- An intermediate gear in the small motor drives of a robot vacuum cleaner. The same piece must serve the wheel drives and both intermediate places of the side brush drive.
- Datum: its fixed 2 mm steel pin, and the gear's lower face.
- It is driven at 4:1 by a gear of module 0.5 with 12 teeth, profile shift +0.3, on an axis 15 mm away, covering heights up to 3.5 mm.
- It drives either 48 teeth at 15 mm or 36 teeth at 12 mm, both module 0.5 with shift -0.3, from 3.5 mm upward.
- The case limits it from 0.2 mm below the datum face to 7.3 mm above. Walls are 13 mm from the axis.
- Up to 1,750 rpm. The driven gear takes up to 22 N at the teeth in a jam.
- Greased for life, closed case.
- 200,000 a year.

At 200,000 a year, both rows of teeth and the bore come out of one mould with no cutting. Acetal slides well on a steel pin.

A 4:1 ratio from 12 teeth needs 48, which at module 0.5 also gives the 15 mm spacing. This wheel is 3 mm thick. Above it stand 12 teeth, up to a height of 7 mm, leaving 0.5 mm of end play in the case.

Twelve teeth would be undercut without a shift of about (17 - 12) / 17 = 0.29, so they have +0.3. The 48 teeth have -0.3 to match their driver and keep the nominal spacing. In a jam the small teeth see 22 / (3.5 x 0.5 x 0.3) = 42 MPa, which acetal bears briefly.

The bore is 2.15 mm, free on the pin, and its root wall is still 1.4 mm thick.

The model, in CadQuery:

```python
"""First gear."""

import math
import cadquery as cq

SHIFT, BACKLASH = 0.3, 0.1
FAST_STAGE = (0.5, 12, 48)
FACE = 3.0
PIN_D = 2.0  # the gears' pins are shut in between case and lid


def cos(angle):
    return math.cos(math.radians(angle))


def tan(angle):
    return math.tan(math.radians(angle))


def gear_outline(module, teeth, shift, turn=0):
    """Involute teeth; one points along turn."""
    pitch = module * teeth / 2
    base, tip, root = pitch * cos(20), pitch + module * (1 + shift), pitch - module * (1.25 - shift)
    involute = lambda r: math.sqrt(max((r / base) ** 2 - 1, 0)) - math.acos(min(base / r, 1))
    half = lambda r: (module * (math.pi / 2 + 2 * shift * tan(20)) - BACKLASH / 2) / (2 * pitch) + involute(pitch) - involute(r)
    sketch = cq.Workplane("XY")
    for k in range(teeth):
        middle = math.radians(turn) + 2 * math.pi * k / teeth
        at = lambda r, side: (r * math.cos(middle + side * half(r)), r * math.sin(middle + side * half(r)))
        sketch = sketch.lineTo(*at(root, -1)) if k else sketch.moveTo(*at(root, -1))
        sketch = (
            sketch.lineTo(*at(base, -1))
            .threePointArc(at((base + tip) / 2, -1), at(tip, -1))
            .lineTo(*at(tip, 1))
            .threePointArc(at((base + tip) / 2, 1), at(base, 1))
            .lineTo(*at(root, 1))
        )
    return sketch.close()


def driver_teeth(stage):
    return gear_outline(stage[0], stage[1], SHIFT, 180)


def follower_teeth(stage, shift=-SHIFT):
    return gear_outline(stage[0], stage[2], shift, 180 / stage[2])


FIRST_GEAR_H = 7.0
LEAD = 0.3
bore = PIN_D + 0.15
top = FIRST_GEAR_H

wheel = follower_teeth(FAST_STAGE).extrude(FACE)
small = driver_teeth(FAST_STAGE).extrude(top - FACE).translate((0, 0, FACE))

result = (
    wheel.union(small)
    .faces("<Z")
    .workplane(origin=(0, 0, 0))
    .cskHole(bore, bore + 2 * LEAD, 90)
)
```
